This plate joins a servo motor below to a screw cylinder above, on one axis. Datum: the axis and the motor's face, mm.

- Motor: 80 square, pilot 69.96 × 3, four M6 × 20 screws through its 10 mm flange, on a 90 circle at 45°.
- Cylinder: 95 square, pilot 69.96 × 3, M6 threads 14.5 deep at (±39, ±20), a 4 mm air passage at (−43, 0).
- Four 13 mm posts below, at (±57.5, ±37.5), each with an 8.9 × 3 spigot and an M6 thread.
- The motor goes in with a 40 mm coupling half on its shaft.
- Three sensor leads pass at (56, 0) in a 12 mm grommet.
- The air passage must end in an M10 × 1 breather, 6 long, that can be reached with the motor on.

An end-stop blow puts 20 kN between posts and cylinder. Indoors, 240 a year.

Both pilots share one 70 mm bore, which runs right through, so motor and screw line up without adjustment. The motor's coupling half enters through it.

The posts stand 18.5 mm outside the cylinder's screws, and this offset bends the plate. Two posts give 10 kN × 18.5 mm = 185 N m. Beside the bore only 25 × 14 mm remains: 226 MPa if the plate bent alone, under S235's yield of 235. The cylinder bolted flat against it helps.

The motor's flange overlaps the cylinder's screws, so their heads sink into 6.5 mm counterbores and go in first. The breather is at (−46, 0), 1 mm clear of the flange. Its 8 mm deep thread meets a 4 mm hole drilled from above.

The 135 × 95 outline puts 10 mm outside the post centres. Outline, bore and holes are milled from the motor's side in one clamping. Then the plate is turned over, faced to thickness and drilled for the air. The outline's edges have a 0.3 mm chamfer all round, milled on each face in its own clamping: left sharp, they can cut a hand that reaches for the breather.

The model, in build123d:

```python
"""Head plate."""

import math
from build123d import *

CLEAR = {3: 3.4, 4: 4.5, 5: 5.5, 6: 6.6, 8: 9, 10: 11}
COUNTERBORE = {4: (8, 4.5), 6: (11, 6.5), 8: (14, 8.5), 10: (17, 11)}  # across, deep
LEAD_IN = 0.5
EDGE_BREAK = 0.3  # on the outline, which a hand meets at the breather
CAGE_W, CAGE_D, CAGE_T, CAGE_R = 135, 95, 14, 2
TIE_X = 115
TIE_Y = 75
TIE_M = 6
TIE_SPIGOT_D = 9
TIE_SPIGOT_H = 3
VENT_D, VENT_X = 4, -43  # continues the cylinder's air passage
BREATHER_X = -46
BREATHER_M = 10
BREATHER_PITCH = 1
BREATHER_TAP = 8
HEAD_SCREW_X = 78
HEAD_SCREW_Y = 40
HEAD_M = 6
PILOT_D = 70
MOTOR_PCD = 90
MOTOR_M = 6
GROMMET_D = 12
LEAD_AT = (56, 0)


def rectangle(width, depth):
    return [(x * width / 2, y * depth / 2) for x, y in ((1, 1), (-1, 1), (-1, -1), (1, -1))]


def circle(diameter, angles):
    return [(diameter / 2 * math.cos(math.radians(a)), diameter / 2 * math.sin(math.radians(a))) for a in angles]


TIE_HOLES = rectangle(TIE_X, TIE_Y)
HEAD_HOLES = rectangle(HEAD_SCREW_X, HEAD_SCREW_Y)
MOTOR_HOLES = circle(MOTOR_PCD, range(45, 360, 90))
BELOW = (Align.CENTER, Align.CENTER, Align.MAX)


def underside(z):
    return Plane((0, 0, z), (1, 0, 0), (0, 0, -1))


def hole(diameter, depth):
    Cylinder(diameter / 2, depth, align=BELOW, mode=Mode.SUBTRACT)


def sink(diameter, mouth):
    Cone(diameter / 2, mouth / 2, (mouth - diameter) / 2, align=BELOW, mode=Mode.SUBTRACT)


def seat_hole(diameter, depth):
    hole(diameter, depth)
    sink(diameter, diameter + 2 * LEAD_IN)


def counterbored(size, through):
    hole(CLEAR[size], through)
    hole(*COUNTERBORE[size])


def cage_outline():
    with BuildSketch() as sketch:
        RectangleRounded(CAGE_W, CAGE_D, CAGE_R)
    return sketch.sketch


def tie_rod_holes():
    with Locations(*TIE_HOLES):
        hole(CLEAR[TIE_M], CAGE_T)
        seat_hole(TIE_SPIGOT_D, TIE_SPIGOT_H + 0.5)


with BuildPart() as part:
    extrude(cage_outline(), CAGE_T)
    chamfer([edge for face in part.faces().filter_by(Plane.XY) for edge in face.edges()], EDGE_BREAK)
    with Locations(underside(0)):
        seat_hole(PILOT_D, CAGE_T)
        tie_rod_holes()
        with Locations(*HEAD_HOLES):
            counterbored(HEAD_M, CAGE_T)
        with Locations(*MOTOR_HOLES):
            hole(MOTOR_M, CAGE_T)
        with Locations((BREATHER_X, 0)):
            hole(BREATHER_M, BREATHER_TAP)
            hole(BREATHER_M - BREATHER_PITCH, BREATHER_TAP + 2 * BREATHER_PITCH)
    with Locations((0, 0, CAGE_T)):
        with Locations((VENT_X, 0)):
            hole(VENT_D, CAGE_T - BREATHER_TAP)
        sink(PILOT_D, PILOT_D + 2 * LEAD_IN)
        with Locations(LEAD_AT):
            seat_hole(GROMMET_D, CAGE_T)

result = part.part
```
